Three horizontal plates make up a service robot's chassis, and pillars hold them apart: eight in the lower tier, and eight more straight above them. One design must serve both tiers, 1,920 pieces a year.

The clear distance between plates is 103.2 mm. From below, the plates are 6.35, 3.04 and 3.04 mm thick, all with 9 mm holes. At the bottom there is room for an M8 lock nut, 9.2 mm high. On top, M8 screws reach up to 13 mm below the upper plate's underside; four of them also hold the mast.

The mast pulls or pushes a pillar with up to 510 N. A battery strap comes within 12.7 mm of two pillars' axes. The tiers are built from the bottom up, with open spanners.

A stud below and a thread above let the tiers screw into each other through the middle plate, so a single piece does for both. At 1,920 a year it should come off a lathe with little handling. Hexagon bar of free-cutting steel needs no milled flats: its 15.875 mm across flats takes the spanner, and its corners stay within 9.2 mm of the axis.

The M8 stud is 17 mm long. Through the thick plate it leaves 10.6 mm for the 9.2 mm nut, and through the middle one 14 mm for the pillar below. The upper thread is 17 mm deep, in a hole drilled to 22 mm so that the tap can run out.

A relief of 6.2 x 2.5 mm at the stud's root lets the shoulder sit flat on the plate. It is the weakest section: 510 N / 30 mm² = 17 MPa. The finish is zinc.

The model, in CadQuery:

```python
"""Pillar."""

import math

import cadquery as cq

PILLAR_AF, PILLAR_L, PILLAR_STUD, PILLAR_THREAD, PILLAR_DRILL = 15.875, 103.2, 17, 17, 22
PILLAR_RELIEF_D, PILLAR_RELIEF_W = 6.2, 2.5

pillar = cq.Workplane("XY").polygon(6, PILLAR_AF / math.cos(math.pi / 6)).extrude(PILLAR_L)
stud = cq.Workplane("XY").circle(4).extrude(-PILLAR_STUD).faces("<Z").edges().chamfer(1)
relief = cq.Workplane("XY").circle(4).circle(PILLAR_RELIEF_D / 2).extrude(-PILLAR_RELIEF_W)

result = (
    pillar.union(stud.cut(relief))
    .copyWorkplane(cq.Workplane("XY", origin=(0, 0, PILLAR_L)))
    .cboreHole(2 * 3.4, 2 * 4, PILLAR_THREAD, PILLAR_DRILL)
)
```
